In a robot's wrist, two equal spur gears (module 2.5, 30 teeth, 16 mm face) stand on shafts 150 mm apart and must turn the same way at the same speed. This part passes the drive between them. It runs midway on a fixed pin, on a ball bearing of 20 x 42 x 12 mm, in a greased case 29 mm high inside. The drive brings 55 Nm at peak in either direction, at up to 3,000 rpm. The yearly need is 60.

Midway between shafts 150 mm apart, the idler needs a pitch diameter of 75 mm, so again 30 teeth of module 2.5. Its face matches its mates at 16 mm.

Each mesh carries 55 / 0.0375 = 1,470 N at peak. Both push the idler the same way, so the bearing takes 2,930 N. Every tooth is loaded on both flanks in each turn, which calls for case-hardened 16MnCr5. At 11.8 m/s the flanks are ground after hardening, to keep the wrist quiet.

No torque goes to the pin, so there is no hub and no keyway: the gear is a plain toothed ring. Its bore is 42.06 mm, a slip fit over the bearing's outer ring, which is bonded in with retaining compound. A straight bore can be ground in one pass, and 13 mm of steel remain between it and the tooth roots. The bearing sits in the middle of the face, 2 mm in from each side.

The model, in CadQuery:

```python
"""Idler gear."""

import math
import cadquery as cq

LEAD_IN = 1
PLAY = 0.06
BACKLASH = 0.06  # a gear, in modules
B6004 = (20, 42, 12)  # bore, d, width
IDLER = (2.5, 30, 16, B6004[1] + PLAY)  # module, teeth, face, bore


def polar(radius, angle):
    return radius * math.cos(math.radians(angle)), radius * math.sin(math.radians(angle))


def flank(module, teeth, radius):
    """Half the angle, in degrees, that an involute tooth takes at a radius."""
    pressure = math.radians(20)
    here = math.acos(min(1, module * teeth / 2 * math.cos(pressure) / radius))
    return math.degrees((math.pi / 2 - BACKLASH) / teeth + math.tan(pressure) - pressure - math.tan(here) + here)


def tooth_outline(module, teeth):
    """Involute teeth, the first on +X."""
    pitch = module * teeth / 2
    root, tip = pitch - 1.25 * module, pitch + module
    low = max(root + 0.45 * module, pitch * math.cos(math.radians(20)))
    hobbed = [(r, 180 / teeth - math.degrees(math.acos(root / r) - (math.sqrt(r * r - root * root) - 0.36 * module) / pitch)) for r in (root + 0.12 * module, root)]
    radii = [low + (tip - low) * t for t in (0, 0.12, 0.35, 0.65, 1)]
    outline = cq.Workplane("XY")
    for k in range(teeth):
        middle, following = 360 * k / teeth, 360 * (k + 1) / teeth
        rise = [polar(r, middle - flank(module, teeth, r)) for r in radii]
        fall = [polar(r, middle + flank(module, teeth, r)) for r in radii[::-1]]
        outline = outline.lineTo(*rise[0]) if k else outline.moveTo(*rise[0])
        outline = (
            outline.threePointArc(rise[1], rise[2])
            .threePointArc(rise[3], rise[4])
            .lineTo(*fall[0])
            .threePointArc(fall[1], fall[2])
            .threePointArc(fall[3], fall[4])
        )
        for r, a in hobbed:
            outline = outline.lineTo(*polar(r, middle + a))
        for r, a in hobbed[::-1]:
            outline = outline.lineTo(*polar(r, following - a))
    return outline.close()


def spur_gear(module, teeth, face, bore):
    """Teeth from z = 0."""
    return (
        tooth_outline(module, teeth)
        .moveTo(0, 0)
        .circle(bore / 2)
        .extrude(face)
        # the two rims of the bore
        .edges(cq.selectors.BoxSelector((-1, -1, -1), (1, 1, face + 1)))
        .chamfer(LEAD_IN / 2)
    )


result = spur_gear(*IDLER)
```
